The lead of a finger exerciser, a braided cord 1.5 mm thick, comes down from a lever and has to be turned level just above the tabletop. This part turns it.

- It runs on a fixed M5 screw, 17 mm above a base plate, between two bracket walls 58 mm apart, which reach 11 mm behind its axis.
- The cord passes underneath. Screw heads down there reach 5.2 mm above the base plate.
- In use the cord leaves nearly straight back. When the exercise is not in use it is led off to a cleat 91 mm to one side of the roller's middle and 35 mm behind its axis. The cord then comes from the lever's eye, 5 mm from the middle on that side and 19 mm in front of the axis.
- The cord presses with up to 20 N, at hand speed.
- It should need no care, and must not fray the cord.

One for each table, 150 a year.

The cord does not always leave straight back. On its way to the cleat it runs off steeply to one side, so a grooved wheel would throw it out. A plain cylinder over the whole width lets it wander.

The roller does not keep the cord off the bracket, though. On the straight way from the lever's eye to the cleat the cord meets the wall's inner face 24 x (19 + 35) / 86 = 15 mm behind the eye. That is 4 mm in front of the axis, and the wall reaches 11 mm behind it. So the cord drags over the wall's rear edge, and can fray there. The bracket's designer is therefore asked to round the upright edges of both walls to a smooth radius of 1.5 mm, half the wall's thickness. With all four rounded, the bracket can be fitted either way round. The model shows only the roller, not the bracket.

The length is 57 mm, which leaves 0.5 mm at each wall. The diameter is 14 mm: its underside is 10 mm above the base, 4.8 mm over the screw heads, and the 1.5 mm cord passes with 3.3 mm to spare.

A 5.2 mm bore turns directly on the M5 screw. At 20 N and hand speed it needs no bearing.

It is aluminium bar, faced on the lathe and drilled from both ends, since the hole is eleven diameters deep. Chamfers of 0.5 mm break the ends where the cord may rub.

CAD program (build123d, mm):

```python
"""Guide roller."""

import math
from build123d import *

BRACKET_T = 3
GUIDE_W = 64
GUIDE_D = 14


def outline(points, plane=Plane.XY):
    """A face through (x, y) or (x, y, r): r rounds that corner, and a negative r chamfers it."""
    spots, turns = [Vector(*p[:2]) for p in points], []
    for k, (p, here) in enumerate(zip(points, spots)):
        r = p[2] if len(p) > 2 else 0
        a, b = (spots[k - 1] - here).normalized(), (spots[(k + 1) % len(spots)] - here).normalized()
        half = math.radians(a.get_angle(b)) / 2
        back = r / math.tan(half) if r > 0 else -r
        turns.append((here + a * back, here + (a + b).normalized() * (r / math.sin(half) - r) if r > 0 else None, here + b * back))
    edges = []
    for (start, middle, end), (following, _, _) in zip(turns, turns[1:] + turns[:1]):
        if middle is not None:
            edges.append(Edge.make_three_point_arc(start, middle, end))
        elif (end - start).length > 1e-6:
            edges.append(Edge.make_line(start, end))
        if (following - end).length > 1e-6:
            edges.append(Edge.make_line(end, following))
    face = Face(Wire(edges))
    return plane * (face if face.normal_at().Z > 0 else -face)


def turn(*points):
    """Revolves an outline of (radius, z) about Z."""
    revolve(outline(points, Plane.XZ), Axis.Z)


def rod(d, length, edge=0.5, bore=0):
    turn((bore / 2, 0), (d / 2, 0, -edge), (d / 2, length, -edge), (bore / 2, length))


with BuildPart() as roller:
    rod(GUIDE_D, GUIDE_W - 2 * BRACKET_T - 1, 0.5, 5.2)

result = roller.part
```
